Four wires leave the hollow axis of a robot joint and pass through a sheet cover to a circuit board. This part guards them at the sheet's edge and anchors them there, so that the twist stays in the length below.

- Sheet: 1.5 mm thick, with a 7 mm hole on the joint's axis. A 6 mm wide throat opens the hole on one side.
- Below: a tube end 1.3 mm under the sheet, turning with the joint. Don't touch it.
- Wires: a bundle of up to 4.5 mm, in half of the joints only about 2.6 mm, with terminals already fitted that won't pass so narrow a bore.
- The wires are held by a 2.5 mm wide cable tie.
- Motion: the wires are twisted one full turn each way.
- Fitted and removed by hand, without tools.
- 12,000 a year.

The terminals are on before the bush goes in, so it must open sideways. A slit of about 1 mm runs its whole length. Thermoplastic elastomer lets it spread over the wires and close again, and moulding gives slit and barb in one shot.

The 7 mm neck fills the sheet's hole. Below it a barb 7.6 mm across snaps under the sheet. The barb is 0.8 mm high, which leaves 0.5 mm to the turning tube. An 11 mm brim, 1.2 mm thick, rests on top and bridges the 6 mm throat.

Neck and hole are round and both 7 mm, so by themselves they would let the twisted wires turn the bush and carry their twist up past the sheet. A lug on the neck therefore sits in the throat, a quarter turn from the slit: 5.8 mm wide, 1.5 mm high and reaching 4.5 mm from the axis, which keeps its corners under the brim. With 0.1 mm of play on each side, the bush turns by only about 1.3° either way before the lug meets the throat's edge.

Above the brim stands a collar 2.8 mm high, just enough for the 2.5 mm tie. The tie squeezes the soft, slit collar onto the wires. Closing the slit takes the 4.6 mm bore down only to 4.3 mm, though. To reach the 2.6 mm bundle, the tie would have to crush the bore by another 40%, which can't be relied on to hold. That bundle must first be wound with tape to 4.5 mm.

The bore widens to 5.2 mm at both ends, but by only 4° and 7°, so the edges where the wires bend are still nearly square. Both need a radius of 0.5 mm before the bush is made.

The model, in CadQuery:

```python
"""Wire bush."""

import cadquery as cq

COVER_T = 1.5

BUSH_BORE = 2.3
BUSH_NECK = 3.5
BUSH_BARB = 3.8
BUSH_BARB_H = 0.8
BUSH_BRIM = 2
BUSH_BRIM_H = 1.2
BUSH_HIGH = 4
BUSH_PLUG = 5
BUSH_SLIT = 0.8

# in the sheet's throat, toward -x; reach: from the axis
LUG_WIDE = 5.8
LUG_REACH = 4.5

WIRE_BUSH_OUTLINE = [
    (BUSH_BORE + 0.3, -COVER_T - BUSH_BARB_H),
    (BUSH_NECK - 0.1, -COVER_T - BUSH_BARB_H),
    (BUSH_BARB, -COVER_T),
    (BUSH_NECK, -COVER_T),
    (BUSH_NECK, 0),
    (BUSH_NECK + BUSH_BRIM, 0),
    (BUSH_NECK + BUSH_BRIM, BUSH_BRIM_H),
    (BUSH_BARB + 0.1, BUSH_BRIM_H),
    (BUSH_BARB, BUSH_HIGH),
    (BUSH_BORE + 0.3, BUSH_HIGH),
    (BUSH_BORE, 0),
]

bush = cq.Workplane("XZ").polyline(WIRE_BUSH_OUTLINE).close().revolve(360, (0, 0), (0, 1))

# the lug starts within the neck's wall, clear of the bore
lug = (
    cq.Workplane("XY", origin=(0, 0, -COVER_T))
    .center(-LUG_REACH / 2, 0)
    .rect(LUG_REACH, LUG_WIDE)
    .extrude(COVER_T)
    .cut(cq.Workplane("XY", origin=(0, 0, -COVER_T)).circle(BUSH_NECK - 0.5).extrude(COVER_T))
)

slit = (
    cq.Workplane("XY")
    .polyline([(-BUSH_SLIT / 2, 0), (BUSH_SLIT / 2, 0), (BUSH_SLIT, 12), (-BUSH_SLIT, 12)])
    .close()
    .extrude(BUSH_PLUG, both=True)
)

result = bush.union(lug).cut(slit)
```
